A servo that stands still has to push and pull a pitch slider that spins with a tail rotor at 5,785 rpm. The piece between them holds the outer ring of a thin 10 × 19 × 5 mm ball bearing on the rotor shaft's axis and moves about 10 mm along it. A fixed plate with a 4.1 mm hole, 18 mm above that axis, must keep it from turning, and the servo's rod ends in a ball with an M2.5 screw, 22 mm below the axis, seated on a face 4 mm ahead of it; the rod pushes with 73 N, or 145 N at peak, in spray and dust, on 150 machines a year.

The job needs a bearing seat, an anti-turn guide and a lug, and all three fit in one flat piece 7 mm thick. That suits milling from a block, turned over once, with a single side hole for the ball.

The body is a 24 mm ring with about 2.5 mm of wall round the bearing. A 1 mm lip takes the push in one direction. In the other, retaining compound holds the bearing, so the seat is 19.03 mm wide to leave a film for it. A press fit could pinch such a thin bearing.

An 8 mm wide bar runs through the ring's outline. At its upper end, 18 mm out, a 4 mm hole takes a dowel that slides in the fixed plate. At its lower end an M2.5 thread crosses the full 8 mm, so its mouth lies on the face 4 mm ahead of the axis. This end is square, 26 mm below the axis, because a round one would start at the thread's middle and fall 1.1 mm away under the lower edge of the ball's 5.6 mm foot. With corner radii of 0.5 mm, the face stays flat to 0.7 mm below the foot, so the whole foot is seated.

I use 7075-T6 for the small threads and thin wall, black anodised against the spray.

CAD program (CadQuery, mm):

```python
"""Slider ring. The rotor shaft's axis is z, with y up and x aft."""

import cadquery as cq

BEARINGS = {"6800": (10, 19, 5)}
LEAD_IN = 0.4
BOND = 0.03  # thin rings that no shoulder holds in both directions
TAIL_GUIDE_Z = 18
TAIL_LUG = 22

_, outside, width = BEARINGS["6800"]
height = width + 2
seat_r = (outside + BOND) / 2
shoulder_r = (outside - 3) / 2

guide = cq.Workplane("XY").center(0, TAIL_GUIDE_Z / 2).slot2D(TAIL_GUIDE_Z + 8, 8, 90).extrude(height)
tail = (
    cq.Workplane("XY")
    .center(0, -(TAIL_LUG + 4) / 2)
    .rect(8, TAIL_LUG + 4)  # its square end seats the ball's whole foot
    .extrude(height)
    .edges("|Z")
    .fillet(0.5)
)

# The hollow corners are rounded for the cutter.
ring = (
    cq.Workplane("XY")
    .circle(outside / 2 + 2.5)
    .extrude(height)
    .union(guide)
    .union(tail)
    .edges("|Z")
    .edges(cq.selectors.BoxSelector((-5, -12, -1), (5, 12, height + 1)))
    .fillet(4)
)

# A bore with a lead-in.
seat = (
    cq.Workplane("XZ")
    .polyline([
        (0, 0),
        (shoulder_r, 0),
        (shoulder_r, 1),
        (seat_r, 1),
        (seat_r, height - LEAD_IN),
        (seat_r + LEAD_IN, height),
        (0, height),
    ])
    .close()
    .revolve(360, (0, 0), (0, 1))
)
guide_hole = cq.Workplane("XY").center(0, TAIL_GUIDE_Z).circle(4 / 2).extrude(height)
lug_hole = (
    cq.Workplane("YZ", origin=(-4, 0, 0))
    .center(-TAIL_LUG, width / 2 + 1)
    .circle(2.5 / 2)
    .extrude(8)
)

result = ring.cut(seat).cut(guide_hole).cut(lug_hole)
```
